The first segment of a prosthetic thumb is a tube round its motor, with a hinge for the tip at its end. Datum: knuckle axis x; z along the thumb, y to its back.

- Gear bracket: flange face at z 7. A spigot, 12 mm wide, runs on to z 12.5; it is round over y 12.5 and flat at y 4.8, with two M1.6 threads in the flat at x ±3.6, z 10.
- Motor: 10 mm across, axis at y 12.5, ends at z 41. Its leads run back beside it.
- Tip: a fork 12.1 mm wide inside, on a 2 mm pin at y 10.5, z 58, and hollowed to a radius of 5.9 mm round it. It folds towards the palm under a blow and otherwise rests on a stop, bent 9°.
- A spring, 3.1 mm across, pulls it there along the back; its hook needs a 1 mm cross pin.
- Load: 35 N towards the back, 21 mm beyond the hinge.
- 300 a year.

The stop takes the pinch. 35 N × 21 mm = 0.74 N·m, and the end face above the hinge meets it about 5 mm above the pin, so it bears 147 N. The face is flat only from 4.4 to 5.5 mm above the pin, and the fork's hollow leaves the upper 0.75 mm of that to bear, some 8 mm wide beside the spring's slot: 6 mm², or about 25 MPa, which glass-filled nylon stands.

As a beam the tube is worst off just past its collar: 35 N × 61 mm = 2.1 N·m. Taken as a round tube with a 1 mm wall, that bends it with about 20 MPa, modest for PA6-GF30.

Moulding suits a thin tube with a shaped nose. The outside is 13 mm wide. The inside tapers for the core, which leaves a wall of 1.0 mm at the collar and 1.4 mm at the far end, with room under the motor for the leads. The collar slips over the bracket's spigot, and two M1.6 pan-head screws hold it from the palm side. Their seats are 0.4 mm deep, so the heads stand 0.9 mm out.

The nose is 11.8 mm wide, so it runs in the fork with 0.15 mm on each side. A slot 3.4 mm wide in its back takes the spring.

CAD program (CadQuery, mm):

```python
"""Thumb housing."""

from math import radians, tan
import cadquery as cq

SPRING_PIN = 1  # hole for a coiled pin ISO 8750, which is a tenth larger when free

MOTOR_Y, HINGE_Y = 12.5, 10.5
COLLAR_Z = 7
PALM_Y = 3.3
PLATE = (7.5, 7.2, PALM_Y, 1.5)
COLLAR_SCREWS, COLLAR_SEAT = [(-3.6, 10), (3.6, 10)], 3.7
DRAFT = tan(radians(1))
TUBE, COLLAR, COLLAR_END, TUBE_FROM = (6.5, 6.2, 4.3, 4.8), (7.2, 6.9, PALM_Y, 2), 14.2, 17.5
NOSE_HALF, NOSE_UNDER, NOSE_STOP, SPRING_SLOT = 5.9, -3.3, 3.5, 1.7
COLLAR_STEP = COLLAR_END - 0.4  # the end of the socket
ROLLER_Y = 4.8
ROLLER_BACK = 9
ROLLER_HALF = 2.1
HOOK_A = (2.6, 2.9)


def dee(radius, half, under, corner, centre=MOTOR_Y):
    """A digit's section: round over the motor, with flanks that lean in toward the palm."""
    wire = (
        cq.Workplane()
        .moveTo(-radius, centre)
        .lineTo(-half, under)
        .lineTo(half, under)
        .lineTo(radius, centre)
        .threePointArc((0, centre + radius), (-radius, centre))
        .wire()
        .val()
    )
    return wire.fillet2D(corner, cq.Workplane(wire).vertices("<Y").vals())


def through(sections, ruled=False):
    """Lofts through (z, section) pairs."""
    wires = [wire.moved(cq.Location((0, 0, z))) for z, wire in sections]
    return cq.Workplane(cq.Solid.makeLoft(wires, ruled))


def slot(half, z0, z1, steps, ruled=False):
    """Lofts along y through rectangles that are wider by g at each (y, g)."""
    wires = [
        cq.Wire.makePolygon(
            [(-half - g, y, z0 - g), (half + g, y, z0 - g), (half + g, y, z1), (-half - g, y, z1)],
            close=True,
        )
        for y, g in steps
    ]
    return cq.Workplane(cq.Solid.makeLoft(wires, ruled))


def housing_room(length):
    """The socket for the bracket's spigot, and the room for motor, leads and tendon."""
    end = length - 6.7
    grow = (end - COLLAR_END) * DRAFT * 0.55
    socket = through([(COLLAR_Z, dee(6.16, 5.76, 4.68, 1)), (COLLAR_STEP, dee(6.08, 5.68, 4.75, 1))])
    motor = through([(COLLAR_STEP, dee(5.1 + grow, 5 + grow, 5.6 - grow, 3.4)), (end, dee(5.1, 5, 5.6, 3.4))])
    core = through([(end, dee(4.2, 4.1, 8.8, 1.5)), (length - 1.6, dee(4.1, 4, 8.9, 1.5))])  # cores out the nose
    return socket.union(motor).union(core)


def housing_skin(length):
    """The housing before its room is cored out."""
    roller, lug = length - ROLLER_BACK, ROLLER_Y - 0.6  # the thumb has no roller, and its lugs are low

    skin = through([(COLLAR_Z, dee(*PLATE)), (COLLAR_END, dee(*COLLAR)), (TUBE_FROM, dee(*TUBE))], ruled=True)
    skin = skin.union(
        cq.Workplane()
        .add(dee(*TUBE).moved(cq.Location((0, 0, TUBE_FROM))))
        .toPending()
        .extrude(length + 6 - TUBE_FROM)
    )

    nose = [
        (-10, -length), (10, -length), (10, -4), (8.6, -4),
        (8.6, NOSE_STOP - 0.1), (4.4, NOSE_STOP), (MOTOR_Y - HINGE_Y, 5.3), (NOSE_UNDER, 5.15),
        (NOSE_UNDER, -5.4), (-10, -5.55),
    ]
    skin = skin.intersect(
        cq.Workplane("YZ", origin=(-8, 0, 0))
        .polyline([(HINGE_Y + y, length + z) for y, z in nose])
        .close()
        .extrude(16)
        .edges(cq.selectors.NearestToPointSelector((0, HINGE_Y + 8.6, length + NOSE_STOP - 0.1)))
        .fillet(3.2)
        .edges(cq.selectors.NearestToPointSelector((0, HINGE_Y + NOSE_UNDER, length + 5.15)))
        .fillet(3)
    )

    for s in (1, -1):
        skin = skin.cut(
            cq.Workplane(origin=(0, 0, length - 6.5))
            .polyline([
                (s * NOSE_HALF, MOTOR_Y),
                (s * (NOSE_HALF - 8 * DRAFT), MOTOR_Y + 8),
                (s * 9, MOTOR_Y),
                (s * (NOSE_HALF - 10 * DRAFT), MOTOR_Y - 10),
            ])
            .close()
            .extrude(12.5)
        )

    # lugs for the roller
    lugs = (
        cq.Workplane("YZ", origin=(-5, 0, 0))
        .polyline([(7.5, roller - 3), (lug, roller - 2), (lug, roller + 1.9), (7.5, roller + 2.2)])
        .close()
        .extrude(10)
        .edges("|X")
        .edges("<Y")
        .fillet(1.9)
    )
    lugs = lugs.intersect(
        cq.Workplane(origin=(0, 0, roller - 4))
        .polyline([(-4.5, 2), (4.5, 2), (4.7, 8), (-4.7, 8)])
        .close()
        .extrude(8)
    )
    skin = skin.union(lugs)

    skin = skin.cut(slot(ROLLER_HALF, roller - 3, length, [(2, 0.25), (HINGE_Y + NOSE_UNDER, 0.15)]))
    skin = skin.cut(slot(SPRING_SLOT, length + 0.2, length + 7, [(6, 0.12), (MOTOR_Y, 0), (20, 0.13)], ruled=True))

    # slit across the back of the collar
    skin = skin.cut(
        cq.Workplane("YZ", origin=(-8, 0, 0))
        .polyline([(17.6, 10.9), (21, 10.8), (21, 12.2), (17.6, 12.1)])
        .close()
        .extrude(16)
    )
    seat = COLLAR_SEAT - PALM_Y
    return (
        skin.copyWorkplane(cq.Workplane("XZ", origin=(0, PALM_Y, 0)))
        .pushPoints(COLLAR_SCREWS)
        .cboreHole(1.8, 3.5, seat, seat + 1.5)
    )


length = 58

tube = housing_skin(length).cut(housing_room(length))
side = cq.Workplane("YZ", origin=(NOSE_HALF, 0, 0))
tube = tube.copyWorkplane(side).pushPoints([(HINGE_Y, length)]).hole(2.1)
tube = tube.copyWorkplane(side).pushPoints([(HINGE_Y + HOOK_A[0], length + HOOK_A[1])]).hole(SPRING_PIN)

result = tube
```
